Three servo motors in a robot's gear case each drive a keyed spur pinion. The pinion slides onto the motor shaft against a shoulder, and one M8 screw in the shaft's end has to hold it there. Design what goes between screw and pinion.

- Pinion: 24 mm bore, with a 33 mm recess in its front. The recess is 6 mm deep in the shallowest pinion and 60 mm in the deepest.
- The shaft ends 1 mm below the recess's floor. Its M8 thread is 20 mm deep.
- Screw head: 13 mm across. Clamping force: 5 kN.
- This part and the screw head together may stand 20 mm above the recess's floor.
- The teeth are straight and give no thrust. The shaft turns at up to 4,000 rpm, in grease.
- 600 pieces a year, one kind for all three pinions.

The clamping force must reach the pinion and not the shaft, and the shaft ends 1 mm short, so a flat disc is enough. It is laser-cut from 6.35 mm S235, tumbled and zinc plated.

The outside is 32 mm, which drops into the 33 mm recess and overlaps the pinion's bore by 4 mm all round. The hole is 8.5 mm for the M8 screw.

Thickness comes from bending. The force passes from the screw head, at about 5.4 mm radius, to the recess's floor at about 14 mm. Across a diameter that makes 5,000 × 8.6 / π = 13,700 N mm on a section 23.5 mm wide and 6.35 mm thick, or 87 MPa. At half the thickness it would be four times as much, and S235 would yield. In the shallowest recess the disc stands 0.35 mm proud, which the room allows.

The model, in CadQuery:

```python
"""Motor washer. z runs out along the motor shaft from the shoulder that the pinion sits against; the recess's floor is at z = 41."""

import cadquery as cq

START, END = 41, 47.35
OUTSIDE_D = 32
INSIDE_D = 8.5

result = (
    cq.Workplane("XY", origin=(0, 0, START))
    .circle(OUTSIDE_D / 2)
    .circle(INSIDE_D / 2)
    .extrude(END - START)
)
```
